Inside a motor's encoder, a light sensor on a small board must sit exactly under the track of a turning disc; this part carries that board on the motor's rear bracket, at about 100 °C. Taking the bracket's face and the shaft axis as datum, the bracket offers an 11 mm bore in line with the bearing, M2 threads at y ±11.6, and two more at radius 15.5 on 135 and 315 degrees for long screws that pass through. The board's underside lies at 5.4 mm; it is 0.8 mm thick, with 1.5 mm holes at x -8.6, y ±5.1, and is shifted under a camera before it is fixed. A dust ring of 13.6 mm inner radius rests at 4.8 mm, a 5.9 mm shaft turns in the middle, and an earth screw 3.2 mm high stands on the bracket 12.5 mm from the axis, on 55 degrees. The motor's power plug rises 3.5 mm above the bracket's face, from x 14.15 outward and within y ±4.2, and its wires go up from it at x 15.7. 20,000 a year.

The sensor can be no truer than this part's seat, so centring comes first. A spigot 1.3 mm deep enters the bracket's bore with play, and six ribs that are crushed by 0.04 mm take that play out; no machining is needed.

PPS-GF40 keeps its shape at 100 °C and moulds in a two-part tool, parted at the underside of the plate.

The plate stands on posts 4 mm high, which clears the earth screw by 0.8 mm and the power plug, which reaches just under the plate's edge, by 0.5 mm. Its rim is 0.8 mm thick and carries the dust ring; the middle is 1.4 mm thick, and that step centres the ring. The heads of the two M2 screws are sunk 2.4 mm, so they lie below the top face.

Two 1.1 mm pegs stand in the board's 1.5 mm holes. They leave 0.2 mm each way for the adjustment, after which glue holds the board. The 8.6 mm bore clears the shaft.

The model, in CadQuery:

```python
"""Encoder base."""

import math
import cadquery as cq

LEAD_IN = 0.3
REAR_BORE = 11
MOULD_DRAFT, MOULD_R = 0.5, 0.4
MOUNT_L, RIM_T, BASE_T, BASE_BORE, BASE_SPIGOT, BASE_PLAY = 4, 0.8, 1.4, 8.6, 1.3, 0.2
RIBS, RIB_R, RIB_CRUSH = 6, 0.5, 0.04  # crush ribs centre the base in the bracket's register without play
RING_R = 13.6
RING_T = 0.9
BASE_SCREW_AT = 11.6
BASE_HOLE = 2.3
POST_R = 2
BASE_SINK_D, BASE_SINK, BASE_POST_R = 4.1, 2.4, 2.85  # the base screws' heads lie under the face of the base
RING_SCREW_AT = 15.5
RING_SCREW_ANGLE = 135
DETECTOR_T = 0.8
PEG_D = 1.1
PEG_X = -8.6
PEG_Y = 5.1


def tan(degrees):
    return math.tan(math.radians(degrees))


def polar(radius, degrees):
    return radius * math.cos(math.radians(degrees)), radius * math.sin(math.radians(degrees))


BASE_SCREWS = [(0, BASE_SCREW_AT), (0, -BASE_SCREW_AT)]
RING_SCREWS = [polar(RING_SCREW_AT, RING_SCREW_ANGLE + a) for a in (0, 180)]
PEGS = [(PEG_X, PEG_Y), (PEG_X, -PEG_Y)]


def posts(places, radius, start, length, angle=MOULD_DRAFT):
    """Round posts or core pins from the height start, that narrow along length (negative: downward)."""
    narrow = radius - abs(length) * tan(angle)
    bottom, top = (radius, narrow) if length > 0 else (narrow, radius)
    cone = cq.Solid.makeCone(bottom, top, abs(length), cq.Vector(0, 0, min(length, 0)))
    return (
        cq.Workplane("XY", origin=(0, 0, start))
        .pushPoints(places)
        .eachpoint(lambda loc: cone.moved(loc))
    )


rim = MOUNT_L + RIM_T
base = (
    cq.Workplane("XY", origin=(0, 0, MOUNT_L))
    .circle(RING_R + RING_T)
    .extrude(RIM_T)
    .pushPoints(RING_SCREWS)
    .circle(POST_R)
    .extrude(RIM_T)
    .union(posts([(0, 0)], RING_R - BASE_PLAY / 2, rim, BASE_T - RIM_T))  # centres the dust ring
    .union(posts([(0, 0)], (REAR_BORE - BASE_PLAY) / 2 + MOUNT_L * tan(MOULD_DRAFT), MOUNT_L, -MOUNT_L - BASE_SPIGOT))
    .faces("<Z")
    .edges()
    .chamfer(LEAD_IN)
    .union(posts(BASE_SCREWS, BASE_POST_R, MOUNT_L, -MOUNT_L))
    .union(posts(RING_SCREWS, POST_R, MOUNT_L, -MOUNT_L))
)
underside = base.faces("|Z").faces(cq.selectors.NearestToPointSelector((0, 0, MOUNT_L))).val()
base = base.newObject([e for wire in underside.innerWires() for e in wire.Edges()]).fillet(MOULD_R)

# Crush ribs, which run out into the spigot's tip
ribs = (
    cq.Workplane("XY", origin=(0, 0, -BASE_SPIGOT / 2 - LEAD_IN))
    .polarArray(REAR_BORE / 2 + RIB_CRUSH - RIB_R, 0, 360, RIBS)
    .circle(RIB_R)
    .extrude(MOUNT_L + BASE_SPIGOT / 2 + LEAD_IN)
    .faces("<Z")
    .edges()
    .chamfer(LEAD_IN)
)
holes = (
    cq.Workplane("XY")
    .pushPoints(BASE_SCREWS + RING_SCREWS)
    .circle(BASE_HOLE / 2)
    .extrude(MOUNT_L + BASE_T, both=True)
)
base = (
    base.union(ribs)
    .union(posts(PEGS, PEG_D / 2, MOUNT_L + BASE_T, DETECTOR_T))
    .cut(posts([(0, 0)], BASE_BORE / 2, -BASE_SPIGOT, BASE_SPIGOT + MOUNT_L + BASE_T))
    .cut(posts(BASE_SCREWS, BASE_SINK_D / 2, MOUNT_L + BASE_T, -BASE_SINK))
    .cut(holes)
)

result = base
```
